Design the fixed foot of a palletizing arm, 500 a year. It carries the waist reducer and takes the cables in. Datum: centre of the underside, z up, mm.

- Reducer: face at z = 238, spigot 376, sixteen M12 on a 410 circle, and on the same circle an 8 mm pin at 22.5° from +x; grease drain at z = 216, +x side.
- Stand: eight M20 at (±252, ±218) and (±218, ±252); 16 mm pins at ±(232, 168); levelling screws.
- Connector panel, 282 × 178, upright at x = −400, centred at z = 114, six M6.
- Cable floor: 424 disc under z = 10, four M5 on a 400 circle.
- End stop: a pawl pivots at (−374, 0, 247) on a 25 mm shoulder screw, M20. At 28° either way it meets a tube 40 × 55, 74 from the pivot, pushing 152 kN.
- Zero block: seat at (0, −250, 230), two M6, two 6 mm pins.
- Earth lead: M6 at (−380, −48), seat at z = 233.
- Crash loads: tipping 20 kN m; twist 25 kN m.

The load runs from a 410 mm screw circle to eight anchors near the corners, so the body is a hollow cone, with a wall of about 25 mm, and 28 at its neck, on a 580 mm square foot. Panel box, stop and cable room all have to join it. Ductile iron, sand cast round one core, makes them one piece, and it stands the blow of the stop better than grey iron would.

Only four corner pads touch the stand. They are milled first, and the reducer's seat and the anchor holes are made from them, so the waist stands square. M12 threads beside the anchors take the levelling screws.

The connector box runs back to x = −400 and is open inside to the cone, so cables pass straight to the middle. Its top carries the pawl's boss and two cheeks, each with a wide foot behind its crush tube. The pawl screw's shoulder stands 16.4 mm deep in a bore, which keeps side load off its thread.

CAD program (build123d, mm):

```python
"""Base."""

import math
from collections import namedtuple
from functools import cache
from build123d import *

STOCK = 3
DRAFT = 1.5
LEAD_IN = 1
EDGE = 0.8  # chamfer that a Rim cuts
PITCH = {3: 0.5, 4: 0.7, 5: 0.8, 6: 1, 8: 1.25, 10: 1.5, 12: 1.75, 16: 2, 20: 2.5}
TAP_DRILL = {3: 2.5, 4: 3.3, 5: 4.2, 6: 5, 8: 6.8, 10: 8.5, 12: 10.2, 16: 14, 20: 17.5}
CLEAR = {3: 3.4, 4: 4.5, 5: 5.5, 6: 6.6, 8: 9, 10: 11, 12: 13.5, 16: 17.5, 20: 22}
PLUG_M = 10
PLUG_PITCH = 1
PLUG_L = 8
DUCT_D = 6
Reducer = namedtuple("Reducer", "length flange_d flange_top flange_t spigot_d case_pcd case_bolts case_m carrier_d carrier_pcd carrier_m posts through dowel bore crank_r sun_d ratio rated peak tilt kg")
WAIST_RV = Reducer(125, 440, -18, 30, 376, 410, 16, 12, 340, 300, 16, (30, 50, 70, 90), True, (8, 20), 140, 105, 130, 35.61, 3136, 7840, 20580, 80)
CRUSH_D = 40
CRUSH_L = 55
X, Y, Z = Vector(1, 0, 0), Vector(0, 1, 0), Vector(0, 0, 1)
FLIP = Rot(180, 0, 0)


def facing(point, way=Z):
    """A place whose z axis points the given way."""
    return Location(Plane(point, x_dir=-Z if abs(way.X) > 0.9 else X, z_dir=way))


def ring(at, pcd, angles, first=0, z=0):
    """Places on a bolt circle: a count evenly spaced, or a list of angles."""
    angles = [360 / angles * k for k in range(angles)] if isinstance(angles, int) else angles
    return [at * Rot(0, 0, first + a) * Pos(pcd / 2, 0, z) for a in angles]


def corners(at, x, y, z=0):
    return [at * Pos(i * x, j * y, z) for i, j in ((1, 1), (-1, 1), (-1, -1), (1, -1))]


def drawn_in(height, draft=DRAFT):
    """How far a drafted wall stands back at a height from its parting."""
    return abs(height) * math.tan(math.radians(draft))


def on_wall(x, y, z, way, level):
    """A place on the drafted wall that looks along way * Y and lies at y where z = level."""
    return Location(Plane((x, y - way * drawn_in(z - level), z), x_dir=X, z_dir=Y * way + Z * math.copysign(drawn_in(1), z - level)))


def outline(points):
    """A closed wire through corners (x, y, radius)."""
    ends = []
    for k, (x, y, r) in enumerate(points):
        here = Vector(x, y)
        a, b = ((Vector(*points[j % len(points)][:2]) - here).normalized() for j in (k - 1, k + 1))
        half = math.radians(a.get_angle(b)) / 2
        ends.append((here + a * (r / math.tan(half)), here + (a + b).normalized() * (r / math.sin(half) - r), here + b * (r / math.tan(half))))
    edges = []
    for k, (start, middle, end) in enumerate(ends):
        edges += [Edge.make_three_point_arc(start, middle, end)] if points[k][2] else []
        edges.append(Edge.make_line(end, ends[(k + 1) % len(ends)][0]))
    return Wire(edges)


def rectangle(x0, x1, y0, y1, r=0):
    return [(x0, y0, r), (x1, y0, r), (x1, y1, r), (x0, y1, r)]


def slab(points, z0, z1, parting=None, edge=(0, 0)):
    """An outline raised from z0 to z1, drafted both ways from the parting if it has one; edge: the radii below and above."""
    level = z0 if parting is None else min(max(parting, z0), z1)
    with BuildPart() as body:
        face = Pos(0, 0, level) * Face(outline(points))
        for z in (z0, z1):
            if z != level:
                extrude(face if face.normal_at().Z * (z - level) > 0 else -face, abs(z - level), taper=0 if parting is None else DRAFT)
        for end, r in zip((0, -1), edge):
            if r:
                fillet(body.faces().filter_by(Plane.XY).sort_by(Axis.Z)[end].edges(), r)
    return body.part


def revolved(points):
    """A section of (r, z) or (r, z, radius) turned about z."""
    with BuildPart() as body:
        revolve(Plane.XZ * Face(outline([(*p, 0)[:3] for p in points])), Axis.Z)
    return body.part


def boss(at, d, z0, z1, parting=None, edge=2, taper=DRAFT):
    """A round boss, drafted away from the parting, with rounded rims."""
    level = z0 if parting is None else min(max(parting, z0), z1)
    r = lambda z: d / 2 - (0 if parting is None else abs(z - level) * math.tan(math.radians(taper)))
    side = [(r(z), z, edge if z in (z0, z1) and (z != level or parting is None) else 0) for z in sorted({z0, level, z1})]
    return Pos(*at) * revolved([(0, z0), *side, (0, z1)])


Facing = namedtuple("Facing", "what places d open rise", defaults=(0, STOCK))  # round; open: what is hollow already
Flat = namedtuple("Flat", "what places length width")
Seat = namedtuple("Seat", "what places d depth open fit", defaults=(0, True))  # a bore; if it fits, H7 with a lead-in
Drilled = namedtuple("Drilled", "what places d depth through", defaults=(True,))
Reamed = namedtuple("Reamed", "what places d depth through", defaults=(True,))
Sunk = namedtuple("Sunk", "what places d depth")  # counterbore or spot face
Notch = namedtuple("Notch", "what places length depth")  # a vee of 90 degrees along x; its flank is the spot face of a hole at 45 degrees
Rim = namedtuple("Rim", "what places d")  # the chamfer round a faced boss


class Tapped(namedtuple("Tapped", "what places d depth through fine spare", defaults=(False, 0, 3))):  # spare: pitches of drilled hole under the tap
    pitch = property(lambda f: f.fine or PITCH[f.d])
    core = property(lambda f: f.d - f.fine if f.fine else TAP_DRILL[f.d])


def vee(length, depth):
    with BuildPart() as room:
        add(Plane.YZ.location * slab([(-depth, 0, 0), (0, -depth, 0), (depth, 0, 0)], -length / 2, length / 2))
        with Locations((-length / 2, 0), (length / 2, 0)):
            add(revolved([(0, -depth), (depth, 0), (0, 0)]))
    return room.part


def cutter(f):
    """The room that one machined feature takes."""
    if isinstance(f, Flat):
        return slab(rectangle(-f.length / 2, f.length / 2, -f.width / 2, f.width / 2), 0, STOCK + 1)
    if isinstance(f, Notch):
        return vee(f.length, f.depth)
    r = f.d / 2
    if isinstance(f, Rim):
        return revolved([(r - 2 * EDGE, EDGE), (r + EDGE, -2 * EDGE), (r + 4 * EDGE, EDGE)])
    if isinstance(f, Facing):
        return revolved([(0, 0), (r, 0), (r, f.rise + 1), (0, f.rise + 1)])
    if isinstance(f, Seat) and f.fit:
        return revolved([(0, -f.depth), (r, -f.depth), (r, -LEAD_IN), (r + LEAD_IN, 0), (0, 0)])
    if isinstance(f, Tapped) and not f.through:
        core, floor = f.core / 2, -f.depth - f.spare * f.pitch
        return revolved([(0, floor), (core, floor), (core, -f.depth), (r, -f.depth), (r, 0), (0, 0)])
    return revolved([(0, -f.depth), (r, -f.depth), (r, 0), (0, 0)])


def case_bolts(rv, at):
    return ring(at, rv.case_pcd, rv.case_bolts, 180 / rv.case_bolts if rv.case_bolts % 6 else 0)


def case_dowel(rv, at):
    """Between two screws, in the face of the flange that lies on the housing."""
    return at * Rot(0, 0, (360 if rv.case_bolts % 6 else 180) / rv.case_bolts) * Pos(rv.case_pcd / 2, 0, case_face(rv))


def dowel_hole(what, rv, place):
    """Each half of a reducer is centred by its spigot and clocked by a diamond pin, which stands half way in the casting."""
    return Reamed(what, [place], rv.dowel[0], rv.dowel[1] / 2, False)


def grease_port(place, depth, through=True):
    """A plug's thread, and the way on from it."""
    return [Tapped("grease plug", [place], PLUG_M, PLUG_L + 2, fine=PLUG_PITCH), Drilled("grease way", [place], DUCT_D, depth, through)]


def case_face(rv):
    """From the output face to the face of the flange that lies on the housing."""
    return rv.flange_top - rv.flange_t


BASE_HALF, BASE_PLATE, BASE_PAD, BASE_TOP = 290, (10, 45), 135, 238
BASE_CONE = [(288, 40), (233, 148, 120), (226, BASE_TOP + STOCK, 2)]
BASE_ROOM = [(185, -20), (185, 40, 10), (260, 42, 6), (205, 146, 110), (200, 200, 10)]
FLOOR_SCREWS = ring(Pos(0, 0, BASE_PLATE[0]) * FLIP, 400, 4, 45)
CONNECTOR_X, CONNECTOR_BOX, SIDE_BOX, LEDGE = -400, (150, 212), (133, 286, 143), (45, -268, 230)
WAIST_Z = BASE_TOP - case_face(WAIST_RV)
ANCHORS = [Rot(0, 0, a) * Pos(*p, BASE_PLATE[1]) for a in (0, 90, 180, 270) for p in ((252, 218), (218, 252))]
JACKS = [Rot(0, 0, a) * Pos(*p, BASE_PLATE[1]) for a in (0, 90, 180, 270) for p in ((270, 168), (168, 270))]
BASE_DOWELS, BASE_DOWEL = [Rot(0, 0, a) * Pos(232, 168) for a in (0, 180)], (16, 40)  # one round pin and one relieved
BASE_TOOLING = [Pos(x, way * y, BASE_PLATE[1]) for x, y in ((276, 120), (-330, 168)) for way in (-1, 1)]  # the rear two lie in lugs
BASE_ACCESSORIES = corners(Pos(0, 0, SIDE_BOX[2]), 100, 256)
DRAIN_Z = 216
BASE_DRAIN = facing((BASE_CONE[-1][0] + 2, 0, DRAIN_Z), X)
PANEL = Location(Plane((CONNECTOR_X, 0, 114), x_dir=-Y, z_dir=-X))
PANEL_SCREWS = [Pos(x, y) for x in (-130, 0, 130) for y in (-78, 78)]
ZERO_BLOCK = Pos(0, -250, LEDGE[2])  # a pin drops through the turret's ear into it with the waist at 90
ZERO_SCREWS, ZERO_DOWELS, ZERO_DOWEL = [Pos(x, 0) for x in (-18, 18)], [Pos(6, -3), Pos(-6, 9)], (6, 16)
PAWL = Pos(-374, 0, 247)
PAWL_SWING = 28
PAWL_HUB = 24
PAWL_TAPER = 5
PAWL_T = 25
ShoulderScrew = namedtuple("ShoulderScrew", "d length m thread head_d head key")
PAWL_PIN, PAWL_SEAT, PAWL_PLAY = ShoulderScrew(25, 40, 20, 27, 36, 16, 12), 23, 0.6  # ISO 7379; the pawl is milled to thickness under its head, whatever the plate was rolled to
PAWL_SINK = PAWL_PIN.length - PAWL_SEAT - PAWL_PLAY  # the shoulder stands in a bore, which takes the side load off the thread
PAWL_BED, BED_TOP = rectangle(-399, -268, -144, 144, 10), 234
BASE_EARTH = Pos(CONNECTOR_X + 20, -48, BED_TOP)
CHEEK_PLAN, CHEEK_FOOT, CHEEK_TOP, CRUSH_LEVER = [(12, 0, 6), (128, 0, 6), (128, 14, 6), (34, 54, 10)], BED_TOP - PAWL.position.Z - 2, 35, 74
CHEEK_Y = PAWL_HUB + CRUSH_L - drawn_in(PAWL_T / 2 - CHEEK_FOOT) + drawn_in(CRUSH_D / 2)
CHEEKS = {way: PAWL * Rot(0, 0, way * (PAWL_SWING - PAWL_TAPER)) for way in (-1, 1)}
WAIST_TUBES = [at * on_wall(CRUSH_LEVER, way * CHEEK_Y, PAWL_T / 2, -way, CHEEK_FOOT) for way, at in CHEEKS.items()]


def base_skin():
    with BuildPart() as skin:
        add(slab(rectangle(-BASE_HALF, BASE_HALF, -BASE_HALF, BASE_HALF, 70), *BASE_PLATE, BASE_PLATE[0], (0, 4)))
        pad = slab([(BASE_HALF - 1, BASE_PAD, 4), (BASE_HALF - 1, BASE_HALF - 1, 69), (BASE_PAD, BASE_HALF - 1, 4), (BASE_PAD, 240, 4), (240, BASE_PAD, 4)], -STOCK, BASE_PLATE[0], BASE_PLATE[0])
        with PolarLocations(0, 4):
            add(pad)
        add(revolved([(0, BASE_CONE[0][1]), *BASE_CONE, (0, BASE_TOP + STOCK)]))
        add(slab(rectangle(-SIDE_BOX[0], SIDE_BOX[0], -SIDE_BOX[1], SIDE_BOX[1], 14), BASE_PLATE[0] + 1, SIDE_BOX[2], 0, (0, 6)))
        add(slab(rectangle(CONNECTOR_X - 30, -140, -CONNECTOR_BOX[0], CONNECTOR_BOX[0], 16), BASE_PLATE[0], CONNECTOR_BOX[1], 0, (0, 8)))
        add(slab(rectangle(-LEDGE[0], LEDGE[0], LEDGE[1], -205, 8), SIDE_BOX[2] - 5, LEDGE[2] - 1, 0, (0, 3)))
        add(slab(rectangle(-32, 32, LEDGE[1] + 6, -234, 4), LEDGE[2] - 6, LEDGE[2] + STOCK, 0))
        for at in BASE_TOOLING[2:]:
            add(at * slab(rectangle(-16, 16, *sorted(math.copysign(1, at.position.Y) * y for y in (-30, 14)), 10), BASE_PLATE[0] - BASE_PLATE[1], -20, BASE_PLATE[0] - BASE_PLATE[1], (0, 2)))
        add(slab(PAWL_BED, CONNECTOR_BOX[1] - 10, BED_TOP, 0, (0, 3)))
        add(PAWL * boss((0, 0), 2 * PAWL_HUB - 2, CHEEK_FOOT, STOCK, CHEEK_FOOT))
        for way, at in CHEEKS.items():
            cheek = [(x, way * (CHEEK_Y + y), r) for x, y, r in CHEEK_PLAN[::way]]
            add(at * slab(cheek, CHEEK_FOOT, CHEEK_TOP, CHEEK_FOOT, (0, 2)))
        split(bisect_by=Plane.YZ.offset(CONNECTOR_X))
    return skin.part


def base_room():
    with BuildPart() as room:
        bore = WAIST_RV.spigot_d / 2 - STOCK
        add(revolved([(0, BASE_ROOM[0][1]), *BASE_ROOM, (bore, BASE_ROOM[-1][1]), (bore, BASE_TOP + 30), (0, BASE_TOP + 30)]))
        add(slab(rectangle(-SIDE_BOX[0] + 20, SIDE_BOX[0] - 20, -SIDE_BOX[1] + 22, SIDE_BOX[1] - 22, 10), 38, SIDE_BOX[2] - 18, None, (6, 6)))
        add(slab(rectangle(CONNECTOR_X + 18, -120, -CONNECTOR_BOX[0] + 18, CONNECTOR_BOX[0] - 18, 10), 26, CONNECTOR_BOX[1] - 16, None, (6, 6)))
        add(PAWL * boss((0, 0), 2 * PAWL_HUB, -66, 0, 0, 4), mode=Mode.SUBTRACT)
        add(PANEL * slab(rectangle(-118, 118, -66, 66, 12), -25, 10))
    return room.part


@cache
def base_casting():
    with BuildPart() as base:
        add(base_skin())
        add(base_room(), mode=Mode.SUBTRACT)
    return base.part


BASE_CUTS = [
    Drilled("tooling holes", BASE_TOOLING, 9, BASE_PLATE[1] - BASE_PLATE[0]),
    Flat("foot pads", corners(FLIP, (BASE_HALF + BASE_PAD) / 2, (BASE_HALF + BASE_PAD) / 2), 160, 160),
    Facing("reducer face", [Pos(0, 0, BASE_TOP)], 456, WAIST_RV.spigot_d - 2 * STOCK),
    Seat("reducer seat", [Pos(0, 0, BASE_TOP)], WAIST_RV.spigot_d, BASE_TOP - BASE_ROOM[-1][1] + 2, WAIST_RV.spigot_d - 2 * STOCK),
    Tapped("reducer screws", case_bolts(WAIST_RV, Pos(0, 0, BASE_TOP)), WAIST_RV.case_m, 23), dowel_hole("case dowel", WAIST_RV, case_dowel(WAIST_RV, Pos(0, 0, WAIST_Z))),
    *grease_port(BASE_DRAIN, BASE_DRAIN.position.X - WAIST_RV.spigot_d / 2 + 1),
    Drilled("anchor holes", ANCHORS, CLEAR[20], BASE_PLATE[1]), Sunk("anchor spot faces", ANCHORS, 42, STOCK),
    Tapped("jacking screws", JACKS, 12, BASE_PLATE[1], True), Seat("dowel holes", [at * FLIP for at in BASE_DOWELS], BASE_DOWEL[0], BASE_DOWEL[1] / 2 + 2),
    Tapped("accessory holes", BASE_ACCESSORIES, 10, 22, True),
    Facing("pawl boss", [PAWL], 2 * PAWL_HUB), Seat("pawl seat", [PAWL], PAWL_PIN.d, PAWL_SINK), Tapped("pawl pin", [PAWL * Pos(0, 0, -PAWL_SINK)], PAWL_PIN.m, PAWL_PIN.thread + 4),
    Tapped("crush tube screws", WAIST_TUBES, 5, 15), Tapped("floor screws", FLOOR_SCREWS, 5, 12),
    Tapped("panel screws", [PANEL * at for at in PANEL_SCREWS], 6, 12),
    Sunk("earth spot face", [BASE_EARTH], 18, 1), Tapped("earth screw", [BASE_EARTH], 6, 16),
    Flat("zero block seat", [ZERO_BLOCK * Pos(0, 3)], 70, 31), Tapped("zero block screws", [ZERO_BLOCK * at for at in ZERO_SCREWS], 6, 15),
    Reamed("zero block dowels", [ZERO_BLOCK * at for at in ZERO_DOWELS], ZERO_DOWEL[0], ZERO_DOWEL[1] / 2, False),
]
blank = base_casting()
features = BASE_CUTS

with BuildPart() as piece:
    add(blank)
    for feature in features:
        tool = cutter(feature)
        with Locations(*feature.places):
            add(tool, mode=Mode.SUBTRACT)

result = piece.part
```
